Please design the leaf for the lid hinges of an outdoor equipment case. Two leaves make a hinge: one on the tub, one on the lid, turning 118° from shut. I want one part for both.

Measure from the pivot axis:
- The case wall lies 24 mm inward. Two M6 screws, 28 mm apart and 54 mm along the wall from the axis, enter a threaded plate behind it.
- A moulded rim stands out to 10 mm from the axis. It reaches 28 mm along the wall side, then slopes back to the wall by 38 mm.
- The 10 mm pin has 48 mm between head and clip, shared equally by the leaves. Each leaf holds a flanged plastic bush, 12 mm outside, 15 mm long, with a 1 mm flange.

The worst load is 750 N, from the lid's actuator. With the lid shut it runs within 18° of the wall. On the lid's leaf it swings round as the lid turns, and is about square to the wall when the lid is fully open. Expect rain and road dirt. We need 800 a year.

The leaf has to reach round the rim and still be stiff, so I mill it from 6061-T6 and anodise it. Its profile is cut in one setting with the bush seat, which keeps the 12 mm bore square to the sides.

The stem passes the rim with 1 mm to spare, then slopes to a foot 10 mm thick on the wall. The lid's leaf is loaded hardest near full opening, when the 750 N act almost square to the line from the axis to the foot's middle at the screws. That line is 57 mm long, so the moment is 43 N m. Across the two screw holes the foot's modulus is 580 mm³, which gives 74 MPa, under a third of the alloy's yield strength of 240 MPa.

The eye fills one half of the 48 mm width, less the bush's flange. Turned over, the same part fills the other half. The full width starts 20 mm from the axis. Seen from the pivot, each shoulder's corner then lies 24° off its stem, 48° for the pair, and the fully open leaves still have 62° between them.

The model, in build123d:

```python
"""Hinge leaf. Both halves of a lid hinge: the eye takes one half of the width."""

import math
from build123d import *

def sin(degrees):
    return math.sin(math.radians(degrees))


def tan(degrees):
    return math.tan(math.radians(degrees))


CLEAR = {3: 3.4, 4: 4.5, 5: 5.5, 6: 6.6, 10: 11}
PIVOT_X = 460
TUB_BAND_H = 28
RIB_HALF = 436
LEAF_W = 48
LEAF_EYE_R = 9
LEAF_FOOT_T = 10
LEAF_H = 68
LEAF_STEP = 20
LEAF_BOLTS, LEAF_BOLT_Z, LEAF_R, LEAF_KNEE = (-14, 14), 54, 8.5, 44
WALL_S = PIVOT_X - RIB_HALF  # from a pivot to the wall that its leaves lie on
BUSH_D = 12
BUSH_T = 1
CUT = Mode.SUBTRACT
X = Vector(1, 0, 0)
Y = Vector(0, 1, 0)


def block(xs, ys, zs, mode=Mode.ADD):
    """A box between three pairs of coordinates."""
    with Locations((sum(xs) / 2, sum(ys) / 2, sum(zs) / 2)):
        Box(abs(xs[1] - xs[0]), abs(ys[1] - ys[0]), abs(zs[1] - zs[0]), mode=mode)


def rounds(rows, mode=Mode.ADD):
    """Cylinders, each given as (diameter, start, direction, length)."""
    add([Solid.make_cylinder(d / 2, length, Plane(start, z_dir=way)) for d, start, way, length in rows], mode=mode)


def outline(points, plane=Plane.XY):
    """A face through points (x, y), or (x, y, radius) where the corner is round."""
    spots, corners, edges = [Vector(*p[:2]) for p in points], [], []
    for k, (spot, point) in enumerate(zip(spots, points)):
        back, on = (spots[k - 1] - spot).normalized(), (spots[(k + 1) % len(spots)] - spot).normalized()
        radius, half = sum(point[2:]), back.get_angle(on) / 2
        reach = radius / tan(half)
        corners.append((spot + back * reach, spot + (back + on).normalized() * (radius / sin(half) - radius), spot + on * reach) if radius else (spot,))
    for before, corner in zip(corners[-1:] + corners, corners):
        edges += [Edge.make_line(before[-1], corner[0])] if (corner[0] - before[-1]).length > 1e-6 else []
        edges += [Edge.make_three_point_arc(*corner)] if len(corner) > 1 else []
    face = Face(Wire(edges))
    return plane * (face if face.normal_at().Z > 0 else -face)


LEAF_OUTLINE = [(-LEAF_EYE_R, -LEAF_EYE_R, LEAF_EYE_R - 0.5), (LEAF_EYE_R, -LEAF_EYE_R, LEAF_EYE_R - 0.5), (LEAF_EYE_R, TUB_BAND_H + 1, LEAF_R), (WALL_S, LEAF_KNEE), (WALL_S, LEAF_H),
                (WALL_S - LEAF_FOOT_T, LEAF_H, 3), (WALL_S - LEAF_FOOT_T, LEAF_KNEE, LEAF_R), (-LEAF_EYE_R, TUB_BAND_H + 3, 10)]

with BuildPart() as leaf:
    extrude(outline(LEAF_OUTLINE, Plane.XZ), LEAF_W / 2, both=True)
    block((-20, 20), (-LEAF_W, BUSH_T), (-20, LEAF_STEP), CUT)
    rounds([(BUSH_D, (0, 0, 0), Y, LEAF_W), *[(CLEAR[6], (WALL_S, y, LEAF_BOLT_Z), -X, LEAF_FOOT_T + 2) for y in LEAF_BOLTS]], CUT)

result = leaf.part
```
